A toy mouse for cats has two glossy eyes, each framed by a ring that also holds the eye's dome in the face. Design the ring. Depths are from the outer skin at the eye's centre.
- Seat in the ABS shell: a round pocket 10.7 mm across and 1.5 mm deep, with a floor 1.1 mm thick.
- Two 1.5 mm holes pass through that floor, 4.5 mm either side of the centre. The back of the floor can be reached before the toy is closed.
- Pocket and holes run straight ahead, which is 48.5° off the skin's normal; the holes lie across that lean.
- Dome: 6.4 mm across, with sides that run straight ahead like the pocket's, and a flange 7.4 mm across and 0.6 mm thick on the pocket's floor.
- A cat's teeth may pull 50 N straight ahead. Nothing may give them an edge to hook.
- 200,000 a year.

The pull comes straight ahead, along the holes, so two pegs through them work in plain tension. At 1.4 mm each they offer 3.1 mm², and 50 N gives 16 MPa, well within what ABS bears.

The ring is injection moulded with its pegs long. After fitting, their ends are melted into heads 2.8 mm across and 0.7 mm high behind the floor. That needs no loose fasteners, and ABS melts readily into such heads.

The hidden sides lean by the same 48.5° as the pocket, so the ring slides in along one line. A step in its back, 0.05 mm tighter than the dome's flange, holds the dome during handling; once the pegs are staked, the flange is trapped. The visible bezel rises only 0.25 mm above the skin at the eye's centre, and its outer edge lies 0.2 mm below that point. The skin curves away by 0.2 to 0.3 mm out there, so the edge stands up to about 0.1 mm proud of the skin beside it, and the bezel slopes up from there to about 0.5 mm. That edge is small, but teeth can catch on it, so the ring as drawn misses the need. Its outer edge must come 0.15 mm lower, to 0.35 mm below the skin at the eye's centre. It then lies just under the skin all round, and only the slope stands proud.

CAD program (build123d, mm):

```python
"""Eye ring, drawn as fitted, with its pegs staked; staked = False gives it as moulded.
A low bezel whose hidden sides run along the face slide's way: straight ahead, as a slide in the shell's mould draws pocket and holes."""

import math
from build123d import *

NOSE_Y, RUMP_Y, HALF_WIDTH = -66, 30, 32.2
EGG = (0.08, 0.06, 0.26)  # how the plan narrows toward the nose and fills out at the rump
CROWN_Y, CROWN_Z = -12, 59
BROW, FLANK, RUMP = (2.5, 0.14), (2.1, 0.08), (1.9, 0.07)  # fullness and lean of the back's three profiles
SEAM_Z, SEAM_SLOPE = 15.6, 0.04  # the seam starts under the nose ...
SEAM_RISE, SEAM_MID, SEAM_RUN = 13, -24.5, 18  # ... and climbs in an S ahead of the wheel
EYE_AT = (39, 0.26)
EYE_D = 10.6
EYE_DOME_D = 6.4
EYE_LEVEL = -0.2
EYE_BEZEL = 0.25
EYE_DEPTH, EYE_PAD, EYE_FLANGE_D, EYE_FLANGE = 1.5, 2.6, 7.4, 0.6
EYE_PEG_D, EYE_PEG_R, EYE_HEAD = 1.4, 4.5, (2.8, 0.7)
PRESS = 0.05
SIDES = (1, -1)
AHEAD = Vector(0, -1, 0)
HIGH = (Align.CENTER, Align.CENTER, Align.MAX)


def seam(y):
    return SEAM_Z + SEAM_SLOPE * (y - NOSE_Y) + SEAM_RISE * (1 + math.tanh((y - SEAM_MID) / SEAM_RUN)) / 2


def waist(y):
    """The straight line under the seam's S, on which the back's sections stand."""
    return seam(NOSE_Y) + (seam(RUMP_Y) - seam(NOSE_Y)) * (y - NOSE_Y) / (RUMP_Y - NOSE_Y)


def back_point(turn, angle):
    """The back, at a turn round from the nose and an angle up from the waist, both in degrees."""
    rise = math.sin(math.radians(angle))
    brow, flank, rump = (math.sqrt(1 - max(rise, 0) ** fullness) * (1 - lean * rise) for fullness, lean in (BROW, FLANK, RUMP))
    front, rear = CROWN_Y + (NOSE_Y - CROWN_Y) * brow, CROWN_Y + (RUMP_Y - CROWN_Y) * rump
    along = -math.cos(math.radians(turn))
    egg = 1 + sum(share * (along * math.cos(math.radians(max(angle, 0)))) ** power for power, share in enumerate(EGG, 1))
    y = (front + rear + (rear - front) * along) / 2
    return Vector(HALF_WIDTH * flank * egg * math.sin(math.radians(turn)), y, waist(y) + (CROWN_Z - waist(y)) * rise)


def outward(surface, turn, level):
    here = surface(turn, level)
    return (surface(turn + 0.01, level) - surface(turn - 0.01, level)).cross(surface(turn, level + 0.001) - here).normalized()


def handed(plane, side):
    """The plane itself on the left (1), its counterpart on the right (-1)."""
    flip = lambda v: Vector(v.X * side, v.Y, v.Z)
    return Plane(flip(plane.origin), flip(plane.x_dir) * side, flip(plane.z_dir))


def on_back(place, side=1):
    """The plane that touches the back at a place: z points out, y up the skin."""
    turn, angle = place[0], math.degrees(math.asin(place[1]))
    out = outward(back_point, turn, angle)
    return handed(Plane(back_point(turn, angle), Vector(0, 0, 1).cross(out), out), side)


def eye_plane(side):
    """The eye's own plane, turned so that the face slide draws along its x and z."""
    plane = on_back(EYE_AT, side)
    return Plane(plane.origin, AHEAD - plane.z_dir * AHEAD.dot(plane.z_dir), plane.z_dir)


def slant(plane, way):
    """A slide's way in the coordinates of a plane on the skin, scaled to rise by 1."""
    local = plane.to_local_coords(plane.origin + way)
    return local / local.Z


EYE_WAY = slant(eye_plane(1), AHEAD)


def turned(*profile):
    """A solid of revolution about z from (radius, z) corners."""
    with BuildPart() as part:
        with BuildSketch(Plane.XZ):
            Polygon(*profile, align=None)
        revolve(axis=Axis.Z)
    return part.part


def disc(d, z=0):
    with BuildSketch() as section:
        Circle(d / 2)
    return section.face().moved(Location((0, 0, z)))


def slanted(section, z0, z1, way):
    """A section that lies level with the skin, drawn along a slide's way from height z0 to z1."""
    return Solid.extrude(section.moved(Location(way * (z0 - section.center().Z))), way * (z1 - z0))


def along_slide(d, way, at, z0, z1):
    """A round bar along a slide's way through a point, between two heights."""
    section = Face(Wire.make_ellipse(d / 2 * way.length, d / 2)).moved(Location(at, math.degrees(math.atan2(way.Y, way.X))))
    return slanted(section, z0, z1, way)


def eye_pegs(d, z0, z1):
    return [along_slide(d, EYE_WAY, (0, side * EYE_PEG_R, EYE_LEVEL), z0, z1) for side in SIDES]


staked = True

outer, inner = EYE_D / 2, EYE_DOME_D / 2 + 0.05
melted = EYE_HEAD[1] * (EYE_HEAD[0] / EYE_PEG_D) ** 2 / EYE_WAY.length  # the part of the peg that becomes the head, as depth along the skin's normal
with BuildPart() as part:
    add(slanted(disc(EYE_D, EYE_LEVEL), -EYE_DEPTH, EYE_LEVEL, EYE_WAY))
    add(slanted(disc(2 * inner, EYE_LEVEL), -EYE_DEPTH, EYE_LEVEL, EYE_WAY), mode=Mode.SUBTRACT)
    add(slanted(disc(EYE_FLANGE_D - PRESS, EYE_LEVEL), -EYE_DEPTH, EYE_FLANGE - EYE_DEPTH, EYE_WAY), mode=Mode.SUBTRACT)
    add(turned((inner, EYE_LEVEL), (outer, EYE_LEVEL), (outer - 0.55, EYE_BEZEL), (outer - 1.1, EYE_BEZEL), (outer - 1.45, 0), (inner + 0.3, 0)))
    add(eye_pegs(EYE_PEG_D, -EYE_PAD - (0 if staked else melted), -EYE_DEPTH))
    if staked:
        with Locations(EYE_WAY * (-EYE_PAD - EYE_LEVEL)), Locations(*[(0, side * EYE_PEG_R, EYE_LEVEL) for side in SIDES]):
            Cylinder(EYE_HEAD[0] / 2, EYE_HEAD[1], align=HIGH)

result = part.part
```
